- Roof of an open equipment cage on a robot's deck; it carries a lidar.
- Datum: the point below the lidar's axis, x across and y forward.
- Cage: 30 mm square posts with M6 threads in their ends at (±135, -155) and (±135, 295). Rails along x ±135 are flush with the posts' tops.
- Lidar stand: four posts at (±38, ±38), each with an M6 thread in its foot. Stand and lidar weigh about 1.2 kg.
- Inertial sensor between them: M5 screws at (±25, 0).
- Two antennas with M6 studs at (±105, 295).
- The sensors' leads must pass down near (0, -100).
- The computer's top lies 31 mm below the roof.
- Shocks of 4 g; 25 a year.

Everything here bolts to one level, so a flat plate is enough: 300 x 480 mm, flush with the outside of the posts. It rests on the side rails as well as on the posts, which leaves it to span only 270 mm between the rails' middles.

The thickness is 3 mm. Under 4 g the lidar and its stand press with 47 N. Taken by just the 76 mm strip between the stand's posts, that is 3.2 Nm on 114 mm³, or 28 MPa. At rest the whole plate sags about 0.1 mm, so the lidar stays level.

The plate is laser cut from 5052-H32, with all holes in the same pass. That keeps inertial sensor and lidar in a fixed relation. Ten 6.6 mm holes take posts, stand and antennas, two of 5.5 mm the sensor, and one of 16 mm a grommet for the leads.

CAD program (FreeCAD, mm):

```python
"""Cage top."""

import FreeCAD as App
import Part
from FreeCAD import Vector
from math import cos, radians, sin

CLEAR = {3: 3.4, 4: 4.5, 5: 5.5, 6: 6.6, 8: 9, 10: 11, 12: 13, 20: 20.5, 32: 32.5}
KIT_T = 3
CAGE_P = 30
CAGE_X = 135
CAGE_Y = (-155, 295)
CAGE_LEAD, LEAD_HOLE = (0, -100), 16
CAGE_SCREWS = [(x, y) for x in (-CAGE_X, CAGE_X) for y in CAGE_Y]
LIDAR_POST_AT = 38
KNOB_AT = (105, 295)
EAR = 7


def polar(r, angle):
    return r * cos(radians(angle)), r * sin(radians(angle))


def pairs(points):
    return [(s * x, y) for x, y in points for s in (1, -1)]


def fours(points):
    return [(sx * x, sy * y) for x, y in points for sy in (1, -1) for sx in (1, -1)]


def ears(size, x=0, y=0, turn=0):
    """The two fixing holes of a boxed unit."""
    dx, dy = polar(size[0] / 2 + EAR, turn)
    return [(x + dx, y + dy), (x - dx, y - dy)]


def holes(d, points):
    return [Part.makeCylinder(d / 2, KIT_T + 2, Vector(x, y, -1)) for x, y in points]


LIDAR_POSTS = fours([(LIDAR_POST_AT, LIDAR_POST_AT)])
IMU = (36, 36, 32)

plate = Part.makeBox(
    2 * CAGE_X + CAGE_P,
    CAGE_Y[1] - CAGE_Y[0] + CAGE_P,
    KIT_T,
    Vector(-CAGE_X - CAGE_P / 2, CAGE_Y[0] - CAGE_P / 2, 0),
)
corners = [e for e in plate.Edges if e.BoundBox.ZLength > KIT_T / 2]
plate = plate.makeFillet(4, corners)

cutters = holes(CLEAR[6], CAGE_SCREWS + LIDAR_POSTS)
cutters += holes(CLEAR[6], pairs([KNOB_AT]))
cutters += holes(CLEAR[5], ears(IMU))
cutters += holes(LEAD_HOLE, [CAGE_LEAD])  # the lidar's and the inertial sensor's leads

result = plate.cut(cutters)
Part.show(result)
```
